This piece holds the fixed half of a drone's rotor motor on the pod at the arm's tip. Heights are in mm above the pod's flat top; the axis is upright.

- Pod: 32 wide with straight sides, four M3 threads on a 26 square. Motor leads rise through its window, 12 x 13, centred 17.5 outboard. The pod ends 33 inboard and 28 outboard of the axis; past it lie the arm's tube and a lamp, both 25 across, with their tops 1.5 lower.
- Stator ring: 83 outside, 66 bore, from 10 to 18 high. Its windings hang down to 7.5 and need cooling air from below.
- Two bearings, 10 x 19 x 5, starting at 3 and 14. A wave washer, 18.6 across and 1 high, presses up under the upper one.
- Shaft flange, 12.6 across, under the lower bearing, which takes the lift.
- Rotor ring: 90 outside, 88 bore, turning from 3.5 upward. Its magnets stand in to 84, from 9.5 to 18.5 high, which leaves 0.5 round the stator.

The rotor lifts 41 N and reacts with up to 1.2 N m. It works in soot and spray. 600 a year.

Stator and bearings must share one axis, because the rotor runs close round the stator. So the seats are turned in 6061-T6, and the mill only opens the rest.

The dish is 88 mm across and ends 1.5 mm under the turning ring. Its floor is 2 mm thick over the pod. A 32.2 mm channel straddles the pod, with 1.5 mm walls reaching 7 mm down its sides, which help to take the torque.

The stator is bonded on a 65.95 mm spigot and rests on a small shoulder. The bearings lie in 19.02 mm seats in a central tube. Lift pushes the lower bearing up against a solid shoulder, not against the washer.

Twelve 8 mm holes under the coils and two windows beside the pod let air in. A 12 mm hole passes the leads, and a 14 mm gap in the stator's rim lets the windings' ends reach it.

CAD program (FreeCAD, mm):

```python
"""Motor base. z = 0 is the arm tube's axis, 14 mm under the pod's flat top; x runs outboard."""

import math
import FreeCAD as App
import Part
from FreeCAD import Vector

UP = Vector(0, 0, 1)
SIDES = (-1, 1)


def sin(angle):
    return math.sin(math.radians(angle))


def cos(angle):
    return math.cos(math.radians(angle))


def square(x, y):
    """Four points about the origin."""
    return [(sx * x, sy * y) for sy in SIDES for sx in SIDES]


def ring_of(radius, count, start=0):
    return [(radius * cos(start + 360 * k / count), radius * sin(start + 360 * k / count)) for k in range(count)]


CLEAR = {2: 2.4, 2.5: 2.9, 3: 3.4, 4: 4.5}
LEAD_IN = 0.4
SEAT_PLAY = 0.02  # a bearing's outer ring slides under its wave washer until the retaining compound has set
POD_W = 32
POD_Z = (-15.5, 14)
MOTOR_SCREWS = square(13, 13)
BASE_D, BASE_FLOOR, BASE_RIM, BASE_CONE = 88, 16, 15, (58, 7)
BASE_TROUGH, BASE_WINDOW_Y, BASE_WINDOW_R = (22.5, 63.5), 17.6, 3  # between the bearing tube and the stator's rim; open beside the pod
BASE_VENTS, BASE_VENT_D = ring_of(38.5, 12, 15), 8  # under the coils
BASE_LEAD_X, BASE_LEAD_D, BASE_GATE = 20.5, 12, 14
STATOR_Z = (24, 32)
STATOR_BORE = 66
STATOR_SEAT = 67.5
MOTOR_BEARING, MOTOR_BEARING_Z, MOTOR_SHOULDER = (10, 19, 5), (17, 28), 16.5  # 6800
MOTOR_SPRING = (15.3, 18.6, 0.25, 1)  # wave washer under the upper bearing: bore, outside, sheet, working height
MOTOR_TUBE_TOP = MOTOR_BEARING_Z[1] + MOTOR_BEARING[2]


def turned(profile):
    """Revolves a closed profile of (diameter, place along the axis)."""
    points = [Vector(d / 2, 0, a) for d, a in profile]
    half = Part.Face(Part.makePolygon(points + points[:1]))
    return half.revolve(Vector(0, 0, 0), UP, 360)


def drilled(shape, points, z, d, depth):
    """Holes that go down from z at each point."""
    return shape.cut([Part.makeCylinder(d / 2, depth, Vector(x, y, z - depth)) for x, y in points])


BASE_TOP = [(STATOR_BORE - 0.05 - 2 * LEAD_IN, MOTOR_TUBE_TOP), (STATOR_BORE - 0.05, MOTOR_TUBE_TOP - LEAD_IN), (STATOR_BORE - 0.05, STATOR_Z[0]),
            (STATOR_SEAT, STATOR_Z[0]), (STATOR_SEAT, BASE_FLOOR), (BASE_D, BASE_FLOOR)]
BASE_UNDER = [BASE_CONE, (BASE_D, BASE_RIM)]
BASE_SEAT, MOTOR_SPRING_Z = MOTOR_BEARING[1] + SEAT_PLAY, MOTOR_BEARING_Z[1] - MOTOR_SPRING[3]
BASE_UPPER_SEAT = [(BASE_SEAT + 2 * LEAD_IN, MOTOR_TUBE_TOP), (BASE_SEAT, MOTOR_TUBE_TOP - LEAD_IN), (BASE_SEAT, MOTOR_SPRING_Z), (MOTOR_SHOULDER, MOTOR_SPRING_Z)]
BASE_LOWER_SEAT = [(BASE_SEAT + 2 * LEAD_IN, POD_Z[1]), (BASE_SEAT, POD_Z[1] + LEAD_IN), (BASE_SEAT, MOTOR_BEARING_Z[0] + MOTOR_BEARING[2]), (MOTOR_SHOULDER, MOTOR_BEARING_Z[0] + MOTOR_BEARING[2])]
BASE_CHANNEL = POD_W + 0.2


def base_windows():
    """Two circle segments with rounded corners, as faces at z = 0."""
    radius, r = BASE_TROUGH[1] / 2, BASE_WINDOW_R
    y = BASE_WINDOW_Y + r
    centre = Vector(math.sqrt((radius - r) ** 2 - y ** 2), y, 0)  # of the right corner's arc
    outward = Vector(centre).normalize()
    start = centre + Vector(0, -r, 0)
    middle = centre + (outward + Vector(0, -1, 0)).normalize() * r
    end = centre + outward * r

    def left(p):
        return Vector(-p.x, p.y, p.z)

    outline = [
        Part.LineSegment(left(start), start),
        Part.Arc(start, middle, end),
        Part.Arc(end, Vector(0, radius, 0), left(end)),
        Part.Arc(left(end), left(middle), left(start)),
    ]
    window = Part.Face(Part.Wire([curve.toShape() for curve in outline]))
    return [window, window.rotated(Vector(0, 0, 0), UP, 180)]


base = turned([*BASE_TOP, *BASE_UNDER[::-1], (BASE_LOWER_SEAT[0][0], BASE_CONE[1]), *BASE_LOWER_SEAT, *BASE_UPPER_SEAT[::-1],
               (BASE_TROUGH[0], MOTOR_TUBE_TOP), (BASE_TROUGH[0], BASE_FLOOR), (BASE_TROUGH[1], BASE_FLOOR), (BASE_TROUGH[1], MOTOR_TUBE_TOP)])
# straddles the pod
base = base.cut(Part.makeBox(BASE_D, BASE_CHANNEL, POD_Z[1], Vector(-BASE_D / 2, -BASE_CHANNEL / 2, 0)))
# the windings' ends pass the rim here
base = base.cut(Part.makeBox(BASE_D, BASE_GATE, MOTOR_TUBE_TOP, Vector(BASE_LEAD_X, -BASE_GATE / 2, BASE_FLOOR)))
base = base.cut([window.extrude(UP * BASE_FLOOR) for window in base_windows()])
for points, d in ((BASE_VENTS, BASE_VENT_D), ([(BASE_LEAD_X, 0)], BASE_LEAD_D), (MOTOR_SCREWS, CLEAR[3])):
    base = drilled(base, points, BASE_FLOOR, d, BASE_FLOOR)

result = base.removeSplitter()
Part.show(result)
```
